- Holds a small end plate at a fixed distance behind a bearing plate, so that a toothed belt's pulley can run between them. The unit belongs to the motorised rear stop of a shear.
- Distance between the plates: 48 mm. Four spacers share each end plate and must keep it parallel.
- An M8 screw passes through the end plate, whose hole is 9 mm, and through the spacer into the bearing plate.
- Datum: the screw's axis. Belt and covers leave a radius of 12 mm free round it.
- One end plate carries a gear motor of 5.6 kg that gives 6 N m; the other carries an encoder.
- The unit rides up and down with the blade, 30 times a minute.
- Needed: 1,200 a year.

What counts here is equal length. If one of four spacers is short, its screw pulls the end plate askew, and the motor's hollow shaft binds on the lead screw.

Each spacer is a plain sleeve, turned to 48 mm with square ends. Bright S235 bar of 15.9 mm already has a good outside, so only the ends and the bore are machined. That is quick at 1,200 a year. The size also stays well within the free radius of 12 mm.

The bore of 8.5 mm passes the M8 screw with little play, so the sleeve can't shift far off centre. All edges have 0.8 mm chamfers. The end faces that remain run from 10.1 to 14.3 mm in diameter, outside the end plate's 9 mm hole, so they bear on solid metal all round.

The motor's torque is small, and the clamped faces carry it by friction.

CAD program (build123d, mm):

```python
"""Gauge spacer."""

from build123d import *

SPACER_D = 15.875
SPACER_L = 48
CUT_AWAY = Mode.SUBTRACT
STANDING = (Align.CENTER, Align.CENTER, Align.MIN)


def rod(d, z0, z1, at=Location(), mode=Mode.ADD):
    """A cylinder from z0 to z1 along the z axis of one place or several."""
    with Locations(*[p * Pos(0, 0, z0) for p in (at if isinstance(at, list) else [at])]):
        Cylinder(d / 2, z1 - z0, align=STANDING, mode=mode)


def bore(d, z0, z1, at=Location()):
    rod(d, z0, z1, at, CUT_AWAY)


def break_ends(part, size):
    """Chamfers the round edges at both ends of a turned piece."""
    rims = part.edges().filter_by(GeomType.CIRCLE).group_by(Axis.Z)
    chamfer(rims[0] + rims[-1], size)


inside = 8.5
outside = SPACER_D
length = SPACER_L

with BuildPart() as part:
    rod(outside, 0, length)
    bore(inside, 0, length)
    break_ends(part, 0.8)

result = part.part
```
